This is the runner that the helicopter lands on, one each side. Measure from the aircraft's middle. Two saddles, each 120 mm long and made for a 45 mm round section, sit over it, centred 906 mm ahead and 919 mm behind. M6 screws cross it horizontally 45 mm either side of each saddle's centre, and also at 534 ahead and 552 behind for the wheel lugs. Each screw runs in a 9 mm spacer sleeve.

The runner should lie flat on the ground to at least 1,150 mm behind the middle and 1,000 ahead, and ride over a 50 mm ridge at the front. In a bad landing its rear end alone takes 2.9 kN upward. Ground is stony and often wet. Both ends will be plugged. We need 80 a year.

The worst load bends the rear end about the saddle's edge, 979 mm behind the middle. The tube ends at 1,190, so 2.9 kN × 211 mm = 612 N m. A 45 x 2.5 tube has a modulus of 3,361 mm³, which gives 182 MPa against the 276 at which 6061-T6 yields.

One bend makes the front: 32 degrees at a radius of 300 mm, then 25 mm straight. The underside rises about 62 mm, enough for the ridge. The radius is gentle on purpose: the outer fibre stretches 22.5 / 300 = 7.5%, which the tube can bear without being softened first.

Six cross holes of 9.1 mm take the spacer sleeves, so the screws clamp on these and not on a hollow tube. The holes lie at mid-height, where upward loads stress the wall least. They are drilled in a jig after bending.

The part in FreeCAD (millimetres):

```python
"""Skid."""

import math
import FreeCAD as App
import Part
from FreeCAD import Vector

AFT, RIGHT = Vector(1, 0, 0), Vector(0, 1, 0)
SIDES = (-1, 1)  # left and right, or front and rear


def sin(degrees):
    return math.sin(math.radians(degrees))


def cos(degrees):
    return math.cos(math.radians(degrees))


SKID_D = 45
SKID_WALL = 2.5
SKID_TAIL_X, SKID_BEND_X, SKID_BEND_R, SKID_BEND, SKID_TIP = 1190, -1020, 300, 32, 25
SKID_SLEEVE = (6.4, 9, SKID_D - 1)
ARCH_X = {-1: -742, 1: 755}
FOOT_SPLAY = 164
SADDLE_BOLTS = 90
WHEEL_LUG_X = (-534, 552)


def disc(d):
    circle = Part.Circle(Vector(SKID_BEND_X, 0, 0), AFT, d / 2)
    return Part.Face(Part.Wire(circle.toShape()))


SKID_HOLE_X = [ARCH_X[end] + end * FOOT_SPLAY + side * SADDLE_BOLTS / 2 for end in SIDES for side in SIDES] + list(WHEEL_LUG_X)
SKID_HOLES = [Part.makeCylinder((SKID_SLEEVE[1] + 0.1) / 2, 2 * SKID_D, Vector(x, -SKID_D, 0), RIGHT) for x in SKID_HOLE_X]

section = disc(SKID_D).cut(disc(SKID_D - 2 * SKID_WALL)).Faces[0]
bend_centre = Vector(SKID_BEND_X, 0, SKID_BEND_R)

straight = section.extrude(AFT * (SKID_TAIL_X - SKID_BEND_X))
bend = section.revolve(bend_centre, RIGHT, SKID_BEND)
tip = section.rotated(bend_centre, RIGHT, SKID_BEND).extrude(Vector(-cos(SKID_BEND), 0, sin(SKID_BEND)) * SKID_TIP)

skid = straight.multiFuse([bend, tip]).removeSplitter()
skid = skid.cut(SKID_HOLES)

result = skid
Part.show(result)
```
